A bench gripper hangs on a horizontal beam that rests on top of a post. This part stiffens the inner corner between them and is the only thing that joins them.

Requirements, measured from the corner:
- Post and beam are both 38.1 mm square, with an 8.2 mm slot along the middle of each face. The slots take M8 nuts.
- The two faces meet at 90°.
- Along the beam, 139 mm is free before the next part.
- The design load comes when both fingers stall on a fixed object below them: 106 N upward, 201 mm out along the beam and 214 mm in front of its middle. That is 21 N m in the corner's plane and 23 N m of twist about the beam. At rest the head's weight gives about 3 N m the other way.
- All screws must be reachable with a straight key once the part is in place.
- Five a year, for indoor use.

The joint must carry 21 N m in one direction and 3 N m in the other, so I close the triangle: two legs of 76.2 mm, 6.35 mm thick, with a 5 mm slanted web. It is sawn 38.1 mm wide from a triangular 6063-T6 profile, flush with post and beam.

Each leg has two 8.5 mm holes, 19.05 and 57.15 mm from the corner, over the middle of the slot. The slanted web would block the screws, so 15 mm ways are milled through it in line with each hole; they pass a 14 mm button head and its key. A way from one leg meets the web almost where a way from the other does, so they merge into two openings.

Beside an opening, 23 × 5 mm of web remains. The 21 N m puts about 21 / 0.056 = 380 N through it, or 3 MPa. The twist asks 23 / 0.038 = 600 N of friction at each screw on the post.

The model, in CadQuery:

```python
"""Gusset."""

import math
import cadquery as cq

PROFILE = 38.1
ANGLE_WALL, ANGLE_HOLE = 6.35, 8.5
GUSSET_LEG, GUSSET_TIP, GUSSET_WEB, GUSSET_R, GUSSET_ACCESS = 76.2, 6.35, 5, 1.5, 15
GUSSET_HOLES = (PROFILE / 2, 1.5 * PROFILE)


def gusset_outlines():
    """Corners of the gusset's section and of its window."""
    reach = GUSSET_LEG + GUSSET_TIP - GUSSET_WEB * math.sqrt(2) - ANGLE_WALL
    outside = [(0, 0), (GUSSET_LEG, 0), (GUSSET_LEG, GUSSET_TIP), (GUSSET_TIP, GUSSET_LEG), (0, GUSSET_LEG)]
    window = [(ANGLE_WALL, ANGLE_WALL), (reach, ANGLE_WALL), (ANGLE_WALL, reach)]
    return outside, window


outside, window = gusset_outlines()
opening = cq.Workplane("XY").polyline(window).close().extrude(PROFILE / 2, both=True).edges("|Z").fillet(GUSSET_R)
gusset = (
    cq.Workplane("XY")
    .polyline(outside)
    .close()
    .extrude(PROFILE / 2, both=True)
    .edges("|Z")
    .edges(">(1,1,0)")
    .fillet(2 * GUSSET_R)
    .cut(opening)
)

spots = [(at, 0) for at in GUSSET_HOLES]
for leg in (cq.Plane(origin=(0, 0, 0), xDir=(1, 0, 0), normal=(0, 1, 0)), cq.Plane.named("YZ")):
    holes = cq.Workplane(leg).pushPoints(spots).circle(ANGLE_HOLE / 2).extrude(ANGLE_WALL)
    # ways for the screws and their key through the slanted web
    access = (
        cq.Workplane(leg)
        .workplane(offset=ANGLE_WALL)
        .pushPoints(spots)
        .circle(GUSSET_ACCESS / 2)
        .extrude(GUSSET_LEG)
    )
    gusset = gusset.cut(holes).cut(access)

result = gusset
```
